- Carries the tread of a drive wheel on a warehouse robot and turns with a reducer's output flange.
- Datum: middle of the tread's width, outward positive.
- Reducer: flange face Ø70 at +10, pilot Ø30 x 5, six M8 threads on a 52 mm circle. Its fixed nose, Ø94, reaches to +2; fixed screw heads on the arm behind reach to −30.
- Tread: polyurethane, moulded straight on to a cylinder Ø164 x 50.
- Outward, the space ends at +31, screw heads included.
- Load: 1.8 kN radial, 90 N m peak torque, both ways.
- Runs indoors at up to 2 m/s; 6000 a year.

The reducer's nose has to disappear inside the wheel, so the hub is a dish: a rim 6 mm thick around a web that lies off-centre, from +10 to +20. Inside the rim there are 152 mm for the 94 mm nose.

Sand-cast grey iron suits this shape without a metal die, and it damps and turns well. The part is parted through its web and turned all over, since the tread and the pilot must run true to each other. The bore is 30 mm with a 0.5 mm chamfer.

Six 9 mm holes take M8 screws. At 90 N m each carries 90 / 0.026 / 6 = 0.6 kN, which clamping friction holds. The 10 mm web leaves the 8 mm high heads 3 mm inside the limit. Six 25 mm windows lighten the web; the hub weighs about 2.1 kg.

The model, in build123d:

```python
"""Wheel hub."""

import math
from build123d import *

RIM_R = 82
RIM_T = 6
WHEEL_W = 50
WHEEL_Y = 370
HUB_WEB_T = 10
HUB_WINDOWS = (56, 6, 30)
HUB_WINDOW_D = 25
ARM_Y = 322
REDUCER_OUT = 58
WHEEL_BOLTS, WHEEL_PILOT_D = (26, 6), 30


def polar(r, angle):
    return r * math.cos(math.radians(angle)), r * math.sin(math.radians(angle))


def ring(r, count, start=0):
    return [polar(r, start + 360 * k / count) for k in range(count)]


def turned(profile):
    """A solid of revolution about z, from (radius, z) corners."""
    with BuildPart() as solid:
        with BuildSketch(Plane.XZ):
            with BuildLine():
                Polyline(*profile, close=True)
            make_face()
        revolve(axis=Axis.Z)
    return solid.part


def rods(points, d, z0, z1, mode=Mode.ADD, plane=Plane.XY):
    """Round bosses from z0 to z1 above a plane, in the part that is being built."""
    with Locations(plane), Locations(*[(x, y, (z0 + z1) / 2) for x, y in points]):
        Cylinder(d / 2, abs(z1 - z0), mode=mode)


def holes(points, d, z0, z1, plane=Plane.XY):
    rods(points, d, z0, z1, Mode.SUBTRACT, plane)


HUB_FACE = ARM_Y + REDUCER_OUT - WHEEL_Y

w, bore, out = WHEEL_W / 2, WHEEL_PILOT_D / 2, HUB_FACE + HUB_WEB_T
with BuildPart() as hub:
    add(turned([(bore, HUB_FACE + 0.5), (bore + 0.5, HUB_FACE), (RIM_R - RIM_T, HUB_FACE), (RIM_R - RIM_T, -w), (RIM_R, -w), (RIM_R, w), (RIM_R - RIM_T, w), (RIM_R - RIM_T, out), (bore, out)]))
    holes(ring(*WHEEL_BOLTS), 9, HUB_FACE, out)
    holes(ring(*HUB_WINDOWS), HUB_WINDOW_D, HUB_FACE, out)

result = hub.part
```
